Pressing a valve stem in the side of a black bench housing lets air under a wafer and frees it. We need the piece that the finger pushes.

Distances run outward along the stem from its shoulder, at rest.
- Stem: stainless, 3.95 mm in diameter up to the shoulder at 0. Beyond it, a knurled end 3.1 mm across and 4 mm long.
- A 1.6 mm wide groove along the stem, through shoulder and knurl, draws in the air. It must stay open to the room when pressed.
- The fixed bush round the stem ends at -4 mm, level with the housing wall.
- Stroke: 3 mm inward, stopped inside the valve. The return spring gives 3.3 to 4.0 N; above 5.3 N the whole holder slides.
- Room: 24 mm from the axis to the foot below.
- The housing reaches 45 °C. Touchable metal must be earthed, and the sliding stem has no sure earth path.
- Quantity: 100 a year, with no moulding at the maker.

Acetal needs no earth connection, which a metal button on this sliding stem couldn't be sure of. White shows up against the black housing. At 100 a year it is turned from bar, with no mould to pay for.

The finger gets a 16 mm head, 3.5 mm thick, with its outer edge rounded 0.6 mm. That head is too thin for the stem's 4 mm knurl, so an 8 mm boss extends 2.5 mm behind it. The blind bore is 4.4 mm deep: the boss seats on the stem's shoulder before the knurl reaches the bottom, and 1.6 mm of plastic closes the front.

The bore is 3 mm, so the knurl presses in with 0.1 mm of interference. The finger's push goes through the shoulder instead of the press fit: 5.3 N on about 4.0 mm² is 1.3 MPa.

After the 3 mm stroke the boss is still 1 mm from the bush. Air enters the stem's groove through that gap.

The model, in OpenSCAD:

```openscad
// Button.

$fn = 96;

EDGE = 0.3;
BUTTON_D = 16;
BUTTON_T = 3.5;
BUTTON_L = 6;
BOSS_D = 8;
BOSS_BORE = 3;
BOSS_DEPTH = 4.4;

eps = 0.01;

// Boss and button in one half section, with the top rim rounded
module profile() {
    r = 2 * EDGE;
    steps = $fn / 4;
    polygon(concat(
        [
            [0, 0],
            [BOSS_D / 2, 0],
            [BOSS_D / 2, BUTTON_L - BUTTON_T],
            [BUTTON_D / 2, BUTTON_L - BUTTON_T]
        ],
        [for (i = [0:steps])
            let (a = 90 * i / steps)
            [BUTTON_D / 2 - r + r * cos(a), BUTTON_L - r + r * sin(a)]],
        [[0, BUTTON_L]]
    ));
}

difference() {
    rotate_extrude() profile();

    // Blind bore, open at the foot of the boss
    translate([0, 0, -eps])
        cylinder(d = BOSS_BORE, h = BOSS_DEPTH + eps);
}
```
